On a spraying drone's folding arm, the outer tube sits in a slit metal barrel. Something must close that barrel on the tube. Distances run outward from the hinge face.

- Barrel: 44 mm across, ends at 69 mm, slit along its underside from 36 mm to the end.
- Tube: 40 mm, in a 40.1 mm bore.
- Barrel and tube have a 4.1 mm cross hole at 53 mm, level with the axis, for rivets that also pass this part.
- A lock collar slides on the barrel; this part stops it at 30 mm.
- An 8 mm hose passes with its centre 31 mm to one side and 15 mm below the axis at 34 mm.
- Lift bends the joint with 49 N m at the barrel's end.
- Outdoors, wet. 800 a year.

Closing a slit barrel calls for a clamp of constant section, so I take an extruded 6061-T6 profile, saw it and bore it to 44.1 mm. Milling the same shape from solid 800 times would waste most of the metal.

The ring runs from 30 to 69 mm. Its inner face is the collar's stop, and its outer end is flush with the barrel, where the bending enters. It is 48 mm across, a wall of just under 2 mm, which leaves room for the hose at the side.

Below, two ears reach 34.5 mm from the axis, with a 2 mm slit between them over the barrel's own slit. Two M3 screws at 47 and 60 mm cross them, 30 mm below the axis, where their heads clear the ring. One ear has clearance holes and the other is tapped, so no nuts are needed.

A 4.1 mm cross hole at 53 mm takes the rivets. A small chamfer at the inner end helps the ring onto the barrel.

The part in FreeCAD (millimetres):

```python
"""Pinch ring."""

import math
import FreeCAD as App
import Part
from FreeCAD import Vector

CLEAR = {3: 3.4, 4: 4.5, 5: 5.5}
LEAD_IN = 0.5
TUBE_PLAY = 0.1  # the ring's bore is so much larger than the barrel, and the barrel's than the tube; to take up both, the ring's slit closes by about 0.6
SLEEVE_D = 44
PINCH_BORE = SLEEVE_D + TUBE_PLAY
RIVET_HOLE = 4.1
KEEL_T = 12
KNUCKLE_L = 69
KNUCKLE_PEG = 53
PINCH_X, PINCH_D, PINCH_SCREWS, PINCH_Z, PINCH_EAR = 30, 48, (47, 60), -30, 34.5
MOUNT_SLIT = 2


def bore(places, d, depth=None):
    """Cutters for holes that run towards -y from their places; without a depth they go through all."""
    start, length = (0, depth) if depth else (200, 400)
    return [Part.makeCylinder(d / 2, length, at + Vector(0, start, 0), Vector(0, -1, 0)) for at in places]


def lead_in(x, d):
    """Cutter for the chamfer at the mouth of a bore."""
    tool = Part.makeCone(d / 2 + LEAD_IN, d / 2 - 1, LEAD_IN + 1)
    # turned this way, the cone's seam lies in the slit
    tool.Placement = App.Placement(Vector(x, 0, 0), App.Rotation(Vector(0, 1, 0), 90))
    return tool


def keeled(d, width, depth, blend, corner=1):
    """A circle with a keel below it, blended in."""
    y, r = width / 2, d / 2
    centre = Vector(0, y + blend, -math.sqrt((r + blend) ** 2 - (y + blend) ** 2))
    touch, side = centre * (r / (r + blend)), Vector(0, y, centre.z)
    middle = centre + ((touch - centre).normalize() + Vector(0, -1, 0)).normalize() * blend
    foot = Vector(0, y - corner, corner - depth)
    low, bottom = Vector(0, y, foot.z), Vector(0, foot.y, -depth)
    turn = foot + Vector(0, 1, -1).normalize() * corner
    right = [touch, middle, side, low, turn, bottom]
    left = [Vector(0, -p.y, p.z) for p in right]
    return Part.Face(Part.Wire([
        Part.Arc(right[0], right[1], right[2]).toShape(),
        Part.LineSegment(right[2], right[3]).toShape(),
        Part.Arc(right[3], right[4], right[5]).toShape(),
        Part.LineSegment(right[5], left[5]).toShape(),
        Part.Arc(left[5], left[4], left[3]).toShape(),
        Part.LineSegment(left[3], left[2]).toShape(),
        Part.Arc(left[2], left[1], left[0]).toShape(),
        Part.Arc(left[0], Vector(0, 0, r), right[0]).toShape(),
    ]))


def pinch_holes(places, d, thick):
    """Across two ears: a clearance hole in the one at +y, a thread in the other."""
    at = [Vector(x, thick / 2 + 1, z) for x, z in places]
    return bore(at, CLEAR[d], thick / 2 + 1) + bore(at, d, thick + 2)


def slit_ring(d, inside, ear_t, ear, gap, blend):
    """The section of a pinch clamp: a ring, slit between two ears below it."""
    r, y = inside / 2, gap / 2
    z = -math.sqrt(r ** 2 - y ** 2)
    opening = Part.Wire([
        Part.Arc(Vector(0, y, z), Vector(0, 0, r), Vector(0, -y, z)).toShape(),
        Part.LineSegment(Vector(0, -y, z), Vector(0, -y, -ear - 1)).toShape(),
        Part.LineSegment(Vector(0, -y, -ear - 1), Vector(0, y, -ear - 1)).toShape(),
        Part.LineSegment(Vector(0, y, -ear - 1), Vector(0, y, z)).toShape(),
    ])
    return keeled(d, ear_t, ear, blend).cut(Part.Face(opening)).Faces[0]


section = slit_ring(PINCH_D, PINCH_BORE, KEEL_T, PINCH_EAR, MOUNT_SLIT, 2)
ring = section.translated(Vector(PINCH_X, 0, 0)).extrude(Vector(KNUCKLE_L - PINCH_X, 0, 0))
for tool in pinch_holes([(x, PINCH_Z) for x in PINCH_SCREWS], 3, KEEL_T) + bore([Vector(KNUCKLE_PEG, 0, 0)], RIVET_HOLE):
    ring = ring.cut(tool)
ring = ring.cut(lead_in(PINCH_X, PINCH_BORE))

result = ring.removeSplitter()
Part.show(result)
```
